- Visible port flank of a floating pool robot, with a finger recess for steadying it. Datum: centreline, x forward, y to port, z up from the keels, in mm.
- Lid edge alongside: y 110 at x -167, 123.5 at x -20, 131 from x 85 to 140, where its 31 mm front corner begins.
- The float offers screws, driven outward, at (204, 182.5, 116) and (-192, 143, 114).
- The frame offers seats for screws from above at (-85, 114.4, 191.4) and (118, 114.4, 171.7). Between them its flange has a free underside, at z 189.5 near x -13.
- Rollers 44 mm across, z 87 to 99.5, turn at (227, 205) and (-215, 159).
- A flat panel closes the recess. It passes through (0, 163, 142) and leans inboard by 30 degrees toward the top and outboard by 7 toward the bow.
- In plan the bow bridge adjoins along a line by (158, 132), (194, 152), (231, 188) and (240, 210), and the stern cap along one by (-191, 123), (-191, 96) and (-179, 72). The gaps are about 0.5 mm.
- A rub strip is welded to the inside of the lower edge and laps it by 7 mm. That edge lies at z 29 toward both ends and rises to about 59 between x -102 and 44.
- The float's heel stands behind the skirt's tail: at x -221 its side is at about y 150, from z 46 to 66.
- Fingers lift with 30 N. Sun and chlorinated water.
- 20,000 a year.

This is a large visible skin with fixings that shouldn't show. I mould it in ASA, which stands sun, with a 2.5 mm wall, and paint it silver.

Two bosses inside the skin take the float's screws, so no screw pierces the flank. Two tabs, 16 mm wide and 1.8 mm thick, reach inboard to the frame's seats. Their screws lie under the lid's edge, out of sight when it is shut. Between them a 24 mm wide hook catches under the frame's flange and holds the middle of the long upper edge without another screw.

Where they meet the skin, the bosses' walls, the tabs and the hook are 2.3 to 2.7 mm thick. Behind a visible 2.5 mm skin about 1.5 mm is usual, and plain roots this thick could show as sink marks in the silver. So the skin's inner face has a groove 1.5 mm wide and 0.8 mm deep round each of these roots, which leaves 1.7 mm of skin, and the bosses' screw holes run in as deep. The largest ball that fits into the thickest root, the upper wall of the bow boss, is then about 3.2 mm across instead of 3.7. A 1.5 mm rib there would give 2.9, so little is left to sink.

The recess is an opening about 192 x 39 mm with a wall round it that runs in to the leaning panel. Its upper edge gives the fingers something to lift by. There are only about 65 degrees between skin and wall there, and 30 N would press a sharp edge into wet fingers, so the opening's rim is rounded by 1.5 mm all round. The skin is notched from z 80 to 103.5 at both ends, which clears the rollers above and below.

The part in FreeCAD (millimetres):

```python
"""Port cover."""

import math

import FreeCAD as App
import Part
from FreeCAD import Vector

WALL, DRAFT, RIB_DRAFT = 2.5, 1, 0.6
SEAM, END_SEAM = 1.3, 2.2  # gaps beside the lid and at its ends
PILOT, CLEAR, BOSS = 2.8, 4.2, 7.4  # diameters for thread-forming screws ST3.5
DECK_R, DECK_X, DECK_Z = 2330, -200, 207.5
HULL = [(-280, 116, 12, 153, 153), (-198, 128, 14, 170.5, 168.5), (-116, 138.5, 17, 183.5, 179.5), (-34, 148, 21, 192.5, 187.5),
        (48, 156, 24, 200, 193), (130, 160, 26, 205.5, 195), (212, 159, 27, 210.5, 195), (294, 154, 27, 215, 193)]
CHINE_Z, CHINE_R, FOOT_Z, HOLLOW, HOLLOW_R = 112, 18, 20, 2.5, 150
CROWN_Y, CROWN = 100, 1.2  # the top strip falls outward from here by this angle
LID_REAR = -167
LID_DEPTH = 8
LID_SIDE = [(LID_REAR, 110, 1), (-20, 123.5, 2000), (85, 131, 1200)]
NOTCH_TOP, NOTCH_LOW, NOTCH_FRONT, NOTCH_REAR = 103.5, 80, 199, -190
BOW_SEAM = [(158, 132.3, 70), (194, 152, 150), (231, 188, 60), (240, 210)]
TONGUE = [(-191, 123), (-191, 96, 50), (-179, 72, 8), (LID_REAR - END_SEAM, 72, 2)]
TRANSOM = [(-194, 225), (-196, 172, 120), (-223, 118, 20), (-224, 100)]
WAVE = [(190, 29, 20), (84, 29, 90), (44, 59, 70), (-102, 58, 35), (-140, 29, 35), (-208, 29, 15)]
SLOT = [(-106, 142, 5), (-88, 181, 32), (68, 178, 30), (99, 142, 9)]
SLOT_FLOOR_Y = 163
SLOT_FLOOR_Z = 142
SLOT_YAW = 7
SLOT_TILT = 30
COVER_SCREWS = [(204, 182.5, 116), (-192, 143, 114)]  # mouths of the bosses for the float's bow and stern fins
SKIRT_RIB = (-221, 150.6, 46, 66)  # x, y of its edge, z, z: the skirt's tail leans on the float's heel
COVER_TAB_X, COVER_TAB_Y, COVER_TAB_W, COVER_TAB_T = (-85, 118), 114.4, 16, 1.8  # tabs that are screwed down onto the frame
COVER_HOOK_X = -25
SLOT_EDGE = 1.5  # rounds the grip slot's rim for the fingers
ROOT_GROOVE, ROOT_SKIN = 1.5, 1.7  # width of the grooves round the roots behind the skin, and the skin that they leave


def tan(degrees):
    return math.tan(math.radians(degrees))


def deck_z(x):
    return DECK_Z - DECK_R + math.sqrt(DECK_R ** 2 - (x - DECK_X) ** 2)


def oblong(u0, u1, v0, v1, r=0):
    return [(u0, v0, r), (u1, v0, r), (u1, v1, r), (u0, v1, r)]


def bends(corners):
    """Each corner with its ways in and out, its turn, and its radius, cut down to what its sides have room for."""
    spots = [Vector(c[0], c[1], 0) for c in corners]
    sides = [b - a for a, b in zip(spots, spots[1:] + spots[:1])]
    ways = [s * (1 / s.Length) for s in sides]
    turns = [math.atan2(sides[k - 1].cross(s).z, sides[k - 1].dot(s)) for k, s in enumerate(sides)]
    radii = [c[2] if len(c) > 2 else 0 for c in corners]
    reach = [r * math.tan(abs(t) / 2) for r, t in zip(radii, turns)]
    room = [min(1, 0.96 * s.Length / (reach[k] + reach[(k + 1) % len(sides)] + 1e-9)) for k, s in enumerate(sides)]
    return [(p, ways[k - 1], ways[k], turns[k], radii[k] * min(room[k - 1], room[k])) for k, p in enumerate(spots)]


def inset(corners, by):
    """The outline moved inward (outward if negative)."""
    rows = bends(corners)
    by *= math.copysign(1, sum(row[3] for row in rows))
    moved = [p + Vector(-(a + b).y, (a + b).x, 0) * (by / (1 + a.dot(b))) for p, a, b, _, _ in rows]
    return [(q.x, q.y, r and max(r - by * math.copysign(1, turn), 0.3)) for q, (_, _, _, turn, r) in zip(moved, rows)]


def outline(corners, level, axis="z"):
    """The closed wire at that level along the axis."""
    def spot(p):
        return {"z": Vector(p.x, p.y, level), "y": Vector(p.x, level, p.y), "x": Vector(level, p.x, p.y)}[axis]

    rows = []
    for p, a, b, turn, r in bends(corners):
        t = r * math.tan(abs(turn) / 2)
        middle = None
        if t:
            inward = b - a
            middle = p + inward * ((r / math.cos(turn / 2) - r) / inward.Length)
        rows.append((p - a * t, middle, p + b * t))
    edges = []
    for (start, middle, end), after in zip(rows, rows[1:] + rows[:1]):
        if middle is not None:
            edges.append(Part.Arc(spot(start), spot(middle), spot(end)).toShape())
        edges.append(Part.LineSegment(spot(end), spot(after[0])).toShape())
    return Part.Wire(edges)


def prism(corners, start, end, draft=0, axis="z"):
    """The outline at start, drawn along the axis to end; its sides lean in by the draft."""
    if draft:
        return Part.makeLoft([outline(corners, start, axis), outline(inset(corners, abs(end - start) * tan(draft)), end, axis)], True, True)
    return Part.Face(outline(corners, start, axis)).extrude(Vector(*(float(axis == a) for a in "xyz")) * (end - start))


def rod(start, end, d, draft=0):
    """A round post, d across at start, that narrows by the draft."""
    base = Vector(*start)
    way = Vector(*end) - base
    if draft:
        return Part.makeCone(d / 2, d / 2 - way.Length * tan(draft), way.Length, base, way)
    return Part.makeCylinder(d / 2, way.Length, base, way)


def pilot(mouth, floor):
    """The cored hole for a thread-forming screw."""
    return rod(mouth, floor, PILOT, RIB_DRAFT - 0.1)


def hull(depth):
    """The port side's smooth body, depth under its skin: top strip, shoulder, hollow flank, chine and skirt."""
    sections = []
    for x, shoulder, radius, chine, foot in HULL:
        top = [(y, deck_z(x) - (y - CROWN_Y) * tan(CROWN)) for y in (30, shoulder)]
        waist = (shoulder + 0.6 * (chine - shoulder) - HOLLOW, CHINE_Z + 0.4 * (top[1][1] - CHINE_Z))
        heel = (foot - (chine - foot) * (FOOT_Z + 30) / (CHINE_Z - FOOT_Z), -30)
        corners = inset([top[0], (*top[1], radius), (*waist, HOLLOW_R), (chine, CHINE_Z, CHINE_R), heel, (30, -30)], depth)
        sections.append(outline(corners, x, "x"))
    return Part.makeLoft(sections, True, False, False, 8)


def ahead_of_transom(depth):
    return prism(inset([*TRANSOM, (-290, 100), (-290, -50), (310, -50), (310, 225)], depth + 1.5), 230, 20, -1.3, "y")


COVER_EDGE = [*TONGUE, (LID_REAR - END_SEAM, LID_SIDE[0][1] + SEAM), *((x, y + SEAM, r) for x, y, r in LID_SIDE[1:]), *BOW_SEAM]
COVER_PLAN = [(-300, TONGUE[0][1]), *COVER_EDGE, (270, 265), (-300, 265)]
COVER_SIDE = [(260, 220), (260, NOTCH_TOP), (NOTCH_FRONT, NOTCH_TOP, 2), (NOTCH_FRONT, NOTCH_LOW, 2), (216, NOTCH_LOW, 3), (215, 54, 30), *WAVE,
              (-230, 50, 30), (-225, NOTCH_LOW, 3), (NOTCH_REAR, NOTCH_LOW, 2), (NOTCH_REAR, NOTCH_TOP, 2), (-250, NOTCH_TOP), (-250, 220)]
SLOT_ALONG = Vector(1, tan(SLOT_YAW), 0)
SLOT_OUT = Vector(-tan(SLOT_YAW), 1, tan(SLOT_TILT))
SLOT_FLOOR = App.Placement(Vector(0, SLOT_FLOOR_Y, SLOT_FLOOR_Z), App.Rotation(SLOT_ALONG, SLOT_OUT.cross(SLOT_ALONG), SLOT_OUT, "ZXY"))


def slot_body(grow, lift=0):
    """The grip slot, grown by so much, from outside down to lift above its floor."""
    above_floor = Part.makeBox(400, 180, 120 - lift, Vector(-200, -90, lift)).transformed(SLOT_FLOOR.toMatrix())
    return prism(inset(SLOT, -grow - 0.8), 200, 115, DRAFT, "y").common(above_floor)


COVER_TABS = [(x, COVER_TAB_Y, round(deck_z(x + COVER_TAB_W / 2) - LID_DEPTH - WALL - 0.6, 1)) for x in COVER_TAB_X]  # z: under the screw's head


def cover_roots(grow=0):
    """The screw bosses, the hook and the tabs, grown by so much."""
    hook_z = deck_z(COVER_HOOK_X + 12) - LID_DEPTH - WALL - 0.3
    return [*(rod((x, y, z), (x, 215, z), BOSS + 2 * grow, -RIB_DRAFT) for x, y, z in COVER_SCREWS),
            prism(inset(oblong(COVER_HOOK_X - 12, COVER_HOOK_X + 12, hook_z - 1.6, hook_z), -grow), 120, 160, -RIB_DRAFT, "y"),
            *(prism(inset(oblong(x - COVER_TAB_W / 2, x + COVER_TAB_W / 2, z - COVER_TAB_T + 0.06, z - 0.06), -grow), y - 4.2, 180, -0.5, "y") for x, y, z in COVER_TABS)]


def make_port_cover():
    rib_x, rib_y, *rib_z = SKIRT_RIB
    cover = hull(0).common(ahead_of_transom(0))
    cover = cover.cut(hull(WALL).common(ahead_of_transom(WALL)))
    cover = cover.common(prism(COVER_PLAN, -40, 230))
    cover = cover.common(prism(COVER_SIDE, 20, 240, axis="y"))
    # grooves round the roots of the bosses, hook and tabs, against sink marks
    behind_skin = hull(ROOT_SKIN)
    cover = cover.cut([root.common(behind_skin) for root in cover_roots(ROOT_GROOVE)])
    # the slot's wall, the screw bosses and tabs, the skirt's rib, and a hook under the frame's flange
    inside = [slot_body(2.2), *cover_roots(), prism(oblong(rib_x - 0.65, rib_x + 0.65, *rib_z), rib_y, 180, -0.5, "y")]
    mid_wall = hull(WALL / 2)
    cover = cover.fuse([feature.common(mid_wall) for feature in inside]).removeSplitter()
    opening = slot_body(0, -1)
    cover = cover.cut(opening)
    # the rim: the opening's edges that lie clear of its floor
    to_floor = SLOT_FLOOR.inverse()
    rim = [e for e in cover.Edges
           if all(to_floor.multVec(p).z > 1 and opening.distToShape(Part.Vertex(p))[0] < 0.01 for p in e.discretize(3))]
    cover = cover.makeFillet(SLOT_EDGE, rim)
    cover = cover.cut([pilot((x, y, z), (x, y + 40, z)).common(behind_skin) for x, y, z in COVER_SCREWS])
    return cover.cut([rod((x, y, z + 1), (x, y, z - 3), CLEAR) for x, y, z in COVER_TABS])


result = make_port_cover()
Part.show(result)
```
